In a robot's shoulder, a gearmotor drives the arm's shaft through one pair of spur gears. This part holds the motor and the shaft's angle sensor beside a steel beam, and sets the distance between the gears. Both shoulders use the same part: 400 a year.

Datum: the arm shaft's axis; x and y in the part's plane, y up.

- Motor: axis at (-23.2, -33.2), 40.5 mm from the datum; 22 mm pilot, four M3 threads on a 28 mm circle.
- Sensor: 16 mm pilot on the datum, M3 screws at (0, ±12).
- Beam: parallel, 20 mm away. Screw holes at (-35, 8), (35, 8) and (-2, -62); holes for 4 mm dowels at (-35, 19) and (-14, -56), the second one reamed.
- Room: nothing above y = 30.
- Load: the arm's clutch slips at 7.4 N·m; the gears are 2:1.
- Gear backlash is 0.2 mm, so the centres must hold to a few hundredths.

Everything depends on hole positions in one flat plane, so a flat plate does it: S235, 4 mm thick, laser-cut and zinc-plated. The cut outline is rough work, and a reamer would only follow a cut hole. So the laser leaves out the holes that locate; a mill drills or bores them afterwards in one clamping, and reams them to size.

Those are the two pilots, 0.03 mm over size so that motor and sensor slide in, and the two dowel holes, 0.02 mm under size so that the pins stay in the plate. The dowel at (-14, -56) sits only 25 mm from the motor's axis and has the reamed hole in the beam, so it fixes the motor's side of the gear centres; the far one just stops the plate from turning. The shaft's side hangs on the beam's hole for the housing's 32 mm pilot. That hole is still 32.2 mm, so the housing can sit 0.1 mm off centre. That alone shifts the backlash by 0.07 mm and misses the few hundredths that the centres must hold. So the beam's designer is asked to change the hole to 32.03 mm before the beam is made, bored in one clamping with the reamed dowel hole. It then lets the housing sit 0.015 mm off centre at most, which shifts the backlash by 0.01 mm.

At the clutch's limit the motor reacts with 3.7 N·m. Over four screws on a 14 mm radius that is 66 N each, which M3 screws hold by friction.

Spacers 20 mm long bridge the gap to the beam. Their M4 threads are cut in the plate, whose 4 mm give over five turns. The outline follows the holes, with corners of 5 mm, and ends at y = 27.

CAD program (OpenSCAD, mm):

```openscad
// Motor plate.

$fn = 96;

CLEAR_3 = 3.4;  // clearance hole
MODULE = 1.5;
GEAR_TEETH = 36;
PINION_TEETH = 18;
PINION_ANGLE = 235;
GEAR_CENTRES = MODULE * (GEAR_TEETH + PINION_TEETH) / 2;
MOTOR_PLATE_T = 4;
MOTOR_PCD = 28;
MOTOR_PILOT = 22;
MOTOR_POSTS = [[-35, 8], [35, 8], [-2, -62]];
MOTOR_PLATE = [[-44, 27], [42, 27], [42, -4], [8, -16], [8, -70], [-12, -70], [-44, -46]];
MOTOR_DOWELS = [[-35, 19], [-14, -56]];
DOWEL_D = 4;
PRESS_UNDER = 0.02;  // reamed holes for pins and pilots
SLIP_OVER = 0.03;
ENCODER_PITCH = 24;
ENCODER_PILOT = 16;
CORNER_R = 5;
eps = 0.01;

function polar(radius, degrees) = radius * [cos(degrees), sin(degrees)];

function ring(pcd, count, start = 0) =
    [for (k = [0 : count - 1]) polar(pcd / 2, start + 360 * k / count)];

PINION_AT = polar(GEAR_CENTRES, PINION_ANGLE);
MOTOR_HOLES = [for (p = ring(MOTOR_PCD, 4, 45)) PINION_AT + p];
ENCODER_HOLES = ring(ENCODER_PITCH, 2, 90);

// A polygon with the same radius at every corner, inner and outer.
module cornered(points, radius) {
    offset(r = -radius) offset(delta = radius)
        offset(r = radius) offset(delta = -radius)
            polygon(points);
}

module holes(spots, d) {
    for (p = spots)
        translate([p[0], p[1], -eps])
            cylinder(d = d, h = MOTOR_PLATE_T + 2 * eps);
}

difference() {
    // cut by laser
    linear_extrude(MOTOR_PLATE_T)
        cornered(MOTOR_PLATE, CORNER_R);
    holes(MOTOR_HOLES, CLEAR_3);
    holes(MOTOR_POSTS, 4);
    holes(ENCODER_HOLES, 3);

    // the holes that locate, milled afterwards in one clamping
    holes([PINION_AT], MOTOR_PILOT + SLIP_OVER);
    holes([[0, 0]], ENCODER_PILOT + SLIP_OVER);
    holes(MOTOR_DOWELS, DOWEL_D - PRESS_UNDER);
}
```
